A charging block has to hang under the end of a robot carrier, between its front wheels. This piece holds it and closes the gap below the frame. Heights are from the floor, widths from the centre line, depths from the end wall.

- Frame member above: underside at 298.25 mm, 25.4 mm deep from the end wall, with corners of 3 mm radius. M5 threads at ±130, 12.7 mm in.
- Charging block: 208 × 100 mm, centred at 244 mm, its back 29 mm in. M5 threads at ±94, 33 mm above and below its centre.
- Terminals stick out of the block's back within 130 × 70 mm. A cover goes over them from behind, with M4 screws at ±77.
- Each wheel with its lead sweeps a circle of 150 mm radius, centred 260 mm out and 175 mm in.

The dock pushes on the block with 100 N. Rain and road grit. 60 a year.

One bend does the job: a lip under the frame member and a face hanging from it, 29 mm in from the end wall. The dock pushes 54 mm below the lip, so 100 N makes 5.4 N m. The lip pivots where the member's flat underside ends, 9.7 mm from the screws, which pulls each of the two M5 screws with about 280 N.

I take 1.9 mm steel sheet. It bends a third as much as aluminium of the same thickness, and the contacts should stay in line with the dock. It is laser cut and powder coated.

The face is 410 mm wide, which keeps its ends 4 mm outside the wheels' sweep, and it reaches down to 200 mm. Its lower corners are cut off aslant. A 130 × 70 mm window lets the terminals through, and the holes for block and cover lie around it.

The part in build123d (millimetres):

```python
"""Near skirt. Hangs under the end rail between the wheels and carries the charging contacts.
x runs from the centre line and z up from the floor; the end wall is at y = -615, and depths from it run toward +y."""

from build123d import *

CLEAR = {2: 2.4, 2.5: 2.9, 3: 3.4, 4: 4.5, 5: 5.5, 6: 6.6, 8: 9}
SHELL_Y = 615
FLOOR_Z = 330
SKIN = 1.9
SKIRT_Y, SKIRT_X, SKIRT_Z, SKIRT_SCREW_X = 586, (140, 205), 200, 130
CHARGER_Z = 244
CHARGER_SCREWS = (188, 66)
TERMINAL_WINDOW = (130, 70)
TERMINAL_SCREW_X = 77
CHASSIS_T = 6.35
UNDER_FLOOR = FLOOR_Z - CHASSIS_T
RAIL = 25.4
UNDER_RAIL = UNDER_FLOOR - RAIL
DOWN = (Align.CENTER, Align.CENTER, Align.MAX)


def corners_of(w, h, x=0, y=0):
    return [(x + i * w / 2, y + j * h / 2) for i in (-1, 1) for j in (-1, 1)]


def level(z, up=True):
    """A plane across the z axis that looks up or down; x always keeps its sense, y only when it looks up."""
    return Plane((0, 0, z), x_dir=(1, 0, 0), z_dir=(0, 0, 1 if up else -1))


def drill(d, depth):
    """A hole down from each current place."""
    Cylinder(d / 2, depth, align=DOWN, mode=Mode.SUBTRACT)


def strip(points, radii, t):
    """The section of a bent sheet: its one face runs through the points, the metal lies to the left, the bends have these inside radii."""
    line = [Vector(*p) for p in points]
    ways = [(b - a).normalized() for a, b in zip(line, line[1:])]
    lefts = [Vector(-w.Y, w.X) for w in ways]
    other = [line[0] + lefts[0] * t, *(p + (a + b) * (t / (1 + a.dot(b))) for p, a, b in zip(line[1:], lefts, lefts[1:])), line[-1] + lefts[-1] * t]
    with BuildSketch() as section:
        with BuildLine():
            Polyline(*line, *other[::-1], close=True)
        make_face()
        for k, r in enumerate(radii, 1):
            to_left = ways[k - 1].cross(ways[k]).Z > 0
            for corner, radius in ((line[k], r + t * to_left), (other[k], r + t * (not to_left))):
                fillet(section.vertices().sort_by_distance(corner)[0], radius)
    return section.sketch


def cut_wall(wall, spots, size, r=3):
    """Windows through a bent skin."""
    with BuildSketch(wall) as windows:
        with Locations(spots):
            RectangleRounded(*size, r)
    extrude(windows.sketch, -2 * SKIN, mode=Mode.SUBTRACT)


SKIRT_FACE = Plane((0, -SKIRT_Y, 0), x_dir=(1, 0, 0), z_dir=(0, -1, 0))
SKIRT_SCREWS = [(x * SKIRT_SCREW_X, RAIL / 2 - SHELL_Y) for x in (-1, 1)]
CHARGER_HOLES = corners_of(*CHARGER_SCREWS, 0, CHARGER_Z)
TERMINAL_SCREWS = [(x * TERMINAL_SCREW_X, CHARGER_Z) for x in (-1, 1)]
charger = True

lip = UNDER_RAIL - SKIN
with BuildPart() as skirt:
    extrude(Plane.YZ * strip([(2 - SHELL_Y, lip), (-SKIRT_Y, lip), (-SKIRT_Y, SKIRT_Z)], [SKIN], SKIN), SKIRT_X[1], both=True)
    with BuildSketch(SKIRT_FACE):
        Polygon((SKIRT_X[0], SKIRT_Z), (SKIRT_X[1], SKIRT_Z), (SKIRT_X[1], lip - 12), align=None)
        mirror(about=Plane.YZ)
    extrude(amount=SKIN, both=True, mode=Mode.SUBTRACT)
    with Locations(level(UNDER_RAIL)), Locations(SKIRT_SCREWS):
        drill(CLEAR[5], SKIN)
    if charger:
        with Locations(SKIRT_FACE):
            with Locations(CHARGER_HOLES):
                drill(CLEAR[5], SKIN)
            with Locations(TERMINAL_SCREWS):
                drill(CLEAR[4], SKIN)
        cut_wall(SKIRT_FACE, [(0, CHARGER_Z)], TERMINAL_WINDOW, 5)

result = skirt.part
```
